- Backbone of a robot hand. Datum: wrist face and axis; X to the thumb, Y up, Z out of the palm.
- Wrist post, in front: 26 wide, Y 31 to 47, face at Z 4.4; M3 at X −4.5 and 8.5, Y 35.2 and 42.4.
- Four finger brackets, 8.4 wide, feet at Z 3.9. Knuckles at (−29, 135.9), (−9.7, 137), (9.6, 137.3), (28.9, 136.8), fanned −6, −3, 0, 2.5°. M2 at 13.5 and 20.5 below each.
- Four drives behind, 1.9 clear of Z 1.4 with the fingers straight. Mounts 7.6 wide, feet at Z 2.2, heels 88 below the knuckles, M2 82.7 below.
- In front: thumb base, X 15.4 to 22.6, Y 54.3 to 72.9, Z 3.9; swing-drive mount at (−27.5, 62.3), Z 3.6.
- Covers screw on near both edges.
- Loads: 78 N toward −Z at Y 207; 880 N down through one mount.
- 1,000 yearly.

The 78 N push puts about 12 N·m into the frame just above the post. A plain 3 mm plate would bend some 3 mm at the knuckles and strain the covers screwed to it.

Three ribs, 7.9 mm high, run up between the drives and cut that to about 0.3 mm. The push pries the frame off the post, so the worst section lies through the upper post screws, where only two ribs run: it sees about 90 MPa, under a fifth of 7075-T6's yield strength. The section through the thumb's screw holes sees about 55 MPa. The third rib is wider at its foot because those screws pass through it.

The 880 N would leave a mount's M2 screw little in reserve, so each finger mount's heel bears on a rib across the frame. Over about 28 mm² that is a pressure of 31 MPa.

Milling from 7075 suits a flat part with many located seats: ribs, bays and outline from the back, then the front seats. Seats have corner reliefs for a 3 mm cutter. The edges are 6.4 mm thick from Y 70 up, which gives the cover screws their thread. A 10 × 33 mm window in each bay takes out about 11 g in all.

CAD program (build123d, mm):

```python
"""Palm frame."""

import math
from build123d import *

M2, M3, M2_CLEAR, M3_CLEAR = 2, 3, 2.2, 3.4
SINK = {M2: 4.5, M3: 6.7}  # ISO 10642 heads
SEAT_PLAY = 0.1
CUTTER_R = 1.5
EDGE = 0.4
MOUNT_W = 7.6
MOUNT_HEEL, MOUNT_TOE, MOUNT_HOLE = -4.5, 3.5, 0.8
FINGERS = [("little", -29, 135.9, -6, "short"), ("ring", -9.7, 137, -3, "medium"),
           ("middle", 9.6, 137.3, 0, "long"), ("index", 28.9, 136.8, 2.5, "medium")]
FINGER_EYE = (-83.5, -7.3)
FRONT_SEAT = 3.9  # the floor of the seats in the frame's front
BRACKET_W = 8.4
BRACKET_FOOT = (-24, FRONT_SEAT, 8.9)
BRACKET_SCREWS = (-13.5, -20.5)
ROOT_HEIGHT = 59.8
SWING_LEVEL = 2.5
SWING_EYE_X, SWING_SEAT = -27.5, 3.6
BASE_Z = (54.3, 72.9)
BASE_FOOT, BASE_SCREW_HEIGHTS = (15.4, 22.6), (59, 67.4)  # reached from the back, through a rib
SHELL_SCREWS = [(36.3, 120), (-36.3, 120), (35.3, 76), (-35.3, 76)]
RAIL_SCREWS = [(35.6, 110), (-35.6, 110)]
HEEL_SCREWS = [(21.5, 43), (-21.5, 43)]
FRAME_FRONT, FRAME_BACK, FRAME_RAIL, FRAME_RIB = 4.4, 1.4, -2, -6.5
BACK_SEAT, TAIL_W, TAIL_FOOT = 2.2, 26, 31
FRAME_SIDE = [(TAIL_W / 2, TAIL_FOOT, 2), (TAIL_W / 2, 39, 3.5), (23.2, 40.2, 3), (30.8, 49.4, 6), (34.4, 57, 10), (37, 73, 30), (38.3, 116, 30), (38.3, 124, 1)]
FRAME_TOP = [(36, 127.9, 2), (-8, 128.4, 30), (-36, 126.6, 2)]
RAIL_X, RAIL_FROM = 33.4, 70
RIB_W, RIB_TOP, RIB_FEET = 2.4, 125, [(33.5, 1.2), (33.5, 1.2), (49, 2.3)]  # from the post to the knuckles; the third is wide enough for the thumb's screws
THRUST_RIB, BAY_R = [(45.7, 49.3), (46.6, 49.7)], 5.1  # across the frame, below the little finger's mount and below the other three
BAY_W, BAY_RUN = 10, (-61, -28)
FRAME_SCREWS = [(x, y) for y in (35.2, 42.4) for x in (-4.5, 8.5)]


def turned(p, degrees):
    c, s = math.cos(math.radians(degrees)), math.sin(math.radians(degrees))
    return p[0] * c - p[1] * s, p[0] * s + p[1] * c


def plus(a, b):
    return a[0] + b[0], a[1] + b[1]


def heading(a, b):
    return math.degrees(math.atan2(b[1] - a[1], b[0] - a[0]))


def pulleys(corners):
    """The circles (x, y, r) that round the corners of an outline, anticlockwise; r is negative in a hollow corner."""
    if sum(a[0] * b[1] - b[0] * a[1] for a, b in zip(corners, corners[1:] + corners[:1])) < 0:
        corners = corners[::-1]
    count = len(corners)
    ways = [heading(corners[k - 1], corners[k]) for k in range(count)]
    turns = [(ways[(k + 1) % count] - ways[k] + 180) % 360 - 180 for k in range(count)]
    runs = [c[2] * math.tan(math.radians(abs(t)) / 2) for c, t in zip(corners, turns)]
    fits = [min(1, (math.dist(corners[k - 1][:2], corners[k][:2]) - 0.1) / (runs[k - 1] + runs[k])) for k in range(count)]
    circles = []
    for k, corner in enumerate(corners):
        fit = min(fits[k], fits[(k + 1) % count])
        r = math.copysign(corner[2] * fit, turns[k])
        circles.append((*plus(corner, turned((-runs[k] * fit, r), ways[k])), r))
    return circles


def belt(circles, inset=0, z=0):
    """The closed line of straights and arcs that runs round the circles."""
    circles = [(x, y, r - inset) for x, y, r in circles]
    ways = [heading(a, b) - math.degrees(math.asin((b[2] - a[2]) / math.dist(a[:2], b[:2]))) for a, b in zip(circles, circles[1:] + circles[:1])]
    touch = lambda c, way: (*plus(c, turned((0, -c[2]), way)), z)
    edges = []
    for k, circle in enumerate(circles):
        sweep = (ways[k] - ways[k - 1]) % 360 - 360 * (circle[2] < 0)
        edges.append(Edge.make_three_point_arc(*(touch(circle, ways[k - 1] + sweep * f) for f in (0, 0.5, 1))))
        edges.append(Edge.make_line(touch(circle, ways[k]), touch(circles[(k + 1) % len(circles)], ways[k])))
    return Wire(edges)


def outline(corners):
    return Face(belt(pulleys(corners)))


def oblong(x0, x1, y0, y1, r):
    return [(x0, y0, r), (x1, y0, r), (x1, y1, r), (x0, y1, r)]


def bore(at, d, z0, z1):
    return Solid.make_cylinder(d / 2, abs(z1 - z0), Plane((*at, z0), z_dir=(0, 0, z1 - z0)))


def countersink(plane, size, clear, depth, head=None):
    """A countersunk hole that runs into the work against the plane's normal."""
    head = head or SINK[size]
    points = [(0, 0, 0), (head / 2, 0, 0), (clear / 2, 0, (clear - head) / 2), (clear / 2, 0, -depth), (0, 0, -depth)]
    return plane * Solid.revolve(Face(Wire.make_polygon(points)), 360, Axis.Z)


def cut(*solids):
    add(list(solids), mode=Mode.SUBTRACT, clean=False)


SWING_HEIGHT = ROOT_HEIGHT + SWING_LEVEL


def on_frame(finger, along, across=0):
    """A point of a finger's bay, as the frame is drawn."""
    _, x, z, fan, _ = finger
    return plus((x, z), turned((across, along), -fan))


def bay(finger, x0, x1, width, r):
    return [(*on_frame(finger, x, side * width / 2), r) for x, side in ((x0, -1), (x0, 1), (x1, 1), (x1, -1))]


def between_fingers(height):
    """Where the gaps between the four bays lie at a height."""
    xs = [x + (height - z) * math.tan(math.radians(fan)) for _, x, z, fan, _ in FINGERS]
    return [(a + b) / 2 for a, b in zip(xs, xs[1:])]


BASE_SCREWS = [(between_fingers(height)[2], height) for height in BASE_SCREW_HEIGHTS]
FRAME = FRAME_SIDE + FRAME_TOP + [(-x, y, r) for x, y, r in FRAME_SIDE[::-1]]
RAILS = [oblong(side * RAIL_X, side * 45, RAIL_FROM, 135, 2) for side in (1, -1)]
RIBS = [[(between_fingers(foot)[k], foot, r), (between_fingers(RIB_TOP)[k], RIB_TOP, RIB_W / 2)] for k, (foot, r) in enumerate(RIB_FEET)]
BAYS = [bay(finger, *BAY_RUN, BAY_W, 3.2) for finger in FINGERS]
THRUST_STEP = between_fingers(THRUST_RIB[0][0])[0]
THRUST_RIBS = [oblong(-45, THRUST_STEP, *THRUST_RIB[0], 0.1), oblong(THRUST_STEP, 45, *THRUST_RIB[1], 0.1)]
BACK_SEATS = [bay(finger, FINGER_EYE[0] + MOUNT_HEEL, FINGER_EYE[0] + MOUNT_TOE + EDGE, MOUNT_W + 2 * CUTTER_R, CUTTER_R + 0.1) for finger in FINGERS]
BRACKET_SEATS = [bay(finger, BRACKET_FOOT[0] - CUTTER_R - 0.1, -4, BRACKET_W + SEAT_PLAY, CUTTER_R + 0.1) for finger in FINGERS]
MOUNT_SEAT = oblong(SWING_EYE_X - 10, SWING_EYE_X + MOUNT_TOE + CUTTER_R + 0.1, SWING_HEIGHT - (MOUNT_W + SEAT_PLAY) / 2, SWING_HEIGHT + (MOUNT_W + SEAT_PLAY) / 2, CUTTER_R + 0.1)
BASE_SEAT = oblong(BASE_FOOT[0] - SEAT_PLAY / 2, BASE_FOOT[1] + SEAT_PLAY / 2, BASE_Z[0] - CUTTER_R - 0.1, BASE_Z[1] + CUTTER_R + 0.1, CUTTER_R + 0.1)
FOOT_SCREWS = [on_frame(finger, x) for finger in FINGERS for x in BRACKET_SCREWS]
EYE_SCREWS = [on_frame(finger, FINGER_EYE[0] + MOUNT_HOLE) for finger in FINGERS]
MOUNT_SCREW = (SWING_EYE_X + MOUNT_HOLE, SWING_HEIGHT)
BACK_SUNK = [*HEEL_SCREWS, MOUNT_SCREW]

with BuildPart() as part:
    with BuildSketch(Plane.XY.offset(FRAME_FRONT)):
        add(outline(FRAME))
    extrude(amount=FRAME_RAIL - FRAME_FRONT)
    with BuildSketch(Plane.XY.offset(FRAME_BACK)) as bays:  # four bays between the rails and ribs
        Rectangle(100, 300)
        add([outline(rail) for rail in RAILS + THRUST_RIBS] + [Face(belt(rib)) for rib in RIBS], mode=Mode.SUBTRACT)
        fillet([corner for corner in bays.vertices() if abs(corner.X) < RAIL_X and THRUST_RIB[0][0] - EDGE < corner.Y < THRUST_RIB[1][1] + EDGE], BAY_R)
    extrude(amount=-5, mode=Mode.SUBTRACT)
    for rib in RIBS:
        extrude(Plane.XY.offset(FRAME_BACK) * Face(belt(rib)), FRAME_BACK - FRAME_RIB, dir=(0, 0, -1))
    for shapes, z, depth in ((BAYS, FRAME_BACK, 3), (BACK_SEATS, BACK_SEAT, FRAME_RAIL - BACK_SEAT), ([MOUNT_SEAT], SWING_SEAT, 2), ([BASE_SEAT, *BRACKET_SEATS], FRONT_SEAT, 1)):
        for shape in shapes:
            extrude(Plane.XY.offset(z) * outline(shape), depth, dir=(0, 0, 1), mode=Mode.SUBTRACT)
    cut(*[countersink(Plane((*at, FRAME_FRONT)), M2, M2_CLEAR, 4) for at in EYE_SCREWS])
    cut(*[countersink(Plane((*at, FRAME_BACK), z_dir=(0, 0, -1)), M2, M2_CLEAR, 4) for at in BACK_SUNK])
    cut(*[countersink(Plane((*at, FRAME_BACK), z_dir=(0, 0, -1)), M3, M3_CLEAR, 4) for at in FRAME_SCREWS])
    cut(*[bore(at, M2, FRAME_RAIL, FRAME_FRONT) for at in SHELL_SCREWS + FOOT_SCREWS], *[bore(at, M2_CLEAR, FRAME_RIB, FRAME_FRONT) for at in RAIL_SCREWS + BASE_SCREWS])

result = part.part
```
